Needed: the wide door of a control cabinet that rides on a welding robot's carriage, among spatter and dust. The cabinet must reach IP54. 100 doors a year.

Datum: the middle of the doorway on the cabinet's front face; x toward the hinges, z up, y into the cabinet.
- A collar, 447 x 721 mm outside, stands 17 mm out round the doorway. It presses into a foam gasket 14 mm wide, squeezed from 6 to 4 mm.
- Three hinges lie on the plane of the cabinet's side wall, x = 245.5, at z = -272.5, -7.5 and 252.5. Each holds the door by two M4 screws, 16 mm above and below its middle and 12 mm out from the front face.
- A snap-in swing handle needs a cut-out 25 x 150 mm at x = -199.5, z = -12.5.
- The next door begins at x = -249.5, a cable duct at z = -386.5; the roof ends at z = 402.5.

A flat sheet would flex between the hinges and leave the gasket loose, and it would offer the hinges no side to screw to. So the door is a tray: 2 mm DC01, laser-cut, with all four edges bent back.

It measures 491 x 765 mm and is 22 mm deep. The inner face then lies 21 mm from the cabinet, which is the 17 mm collar plus the gasket at 4 mm. The bent edges stop 1 mm short of the cabinet's front, so the gasket takes the closing force and not the steel.

The hinge-side edge has six 5.4 mm holes for self-clinching M4 nuts, since 2 mm of sheet is too thin for a thread. The handle's cut-out lies inside the gasket's ring, so the gasket keeps no dust or water out of it. The handle must be of a kind that seals to IP54 by itself, under its flange and round its spindle. A gap of 4 mm remains to the next door.

The part in CadQuery (millimetres):

```python
"""Cabinet door, in the cabinet's own frame: x toward the hinges, y into the cabinet, z up from its underside.
The brief's datum, the middle of the doorway, lies at (69.5, -200, 537.5)."""

import cadquery as cq

CAB_W = 630
CAB_FRONT = -200
CAB_T = 2
DOOR_Z = 155
DOOR_TOP = 920
DOOR_DEPTH = 22
DOOR_SPLIT = -178
DOOR_GAP = 4
HINGES_Z = (265, 530, 790)
LOCK_AT = (-130, 525)
CLINCH = {4: (5.4, 7.9, 2), 5: (6.4, 8.7, 2), 6: (8.7, 11, 4)}  # self-clinching nuts: hole, body, height

DOOR_FACE = CAB_FRONT - 1 - DOOR_DEPTH
DOOR_LEFT = DOOR_SPLIT + DOOR_GAP / 2
DOOR_RIGHT = CAB_W / 2
DOOR_LEAF_SCREWS = [(CAB_FRONT - 12, z + dz) for z in HINGES_Z for dz in (-16, 16)]


def block(x0, x1, z0, z1, front):
    """A block from the given front to the back of the door's edges."""
    depth = CAB_FRONT - 1 - front
    return cq.Workplane("XY", origin=(x0, front, z0)).box(x1 - x0, depth, z1 - z0, centered=False)


def tray():
    """A door's sheet, with its four edges bent back and the holes of its hinges."""
    t, bend = CAB_T, 2 * CAB_T + 0.5
    left, right, low, high = DOOR_LEFT + bend, DOOR_RIGHT - bend, DOOR_Z + bend, DOOR_TOP - bend

    # left and right edges
    sides = block(DOOR_LEFT, DOOR_RIGHT, low, high, DOOR_FACE).edges("|Z and <Y").fillet(2 * t)
    sides = sides.cut(
        block(DOOR_LEFT + t, DOOR_RIGHT - t, low, high, DOOR_FACE + t).edges("|Z and <Y").fillet(t)
    )

    # bottom and top edges
    ends = block(left, right, DOOR_Z, DOOR_TOP, DOOR_FACE).edges("|X and <Y").fillet(2 * t)
    ends = ends.cut(
        block(left, right, DOOR_Z + t, DOOR_TOP - t, DOOR_FACE + t).edges("|X and <Y").fillet(t)
    )

    holes = (
        cq.Workplane("YZ", origin=(DOOR_RIGHT, 0, 0))
        .pushPoints(DOOR_LEAF_SCREWS)
        .circle(CLINCH[4][0] / 2)
        .extrude(-t)
    )
    return sides.union(ends).cut(holes)


def make_cabinet_door():
    # cut-out of a swing handle
    lock = (
        cq.Workplane("XZ", origin=(LOCK_AT[0], DOOR_FACE, LOCK_AT[1]))
        .rect(25, 150)
        .extrude(-CAB_T)
        .edges("|Y")
        .fillet(1)
    )
    return tray().cut(lock)


result = make_cabinet_door()
```
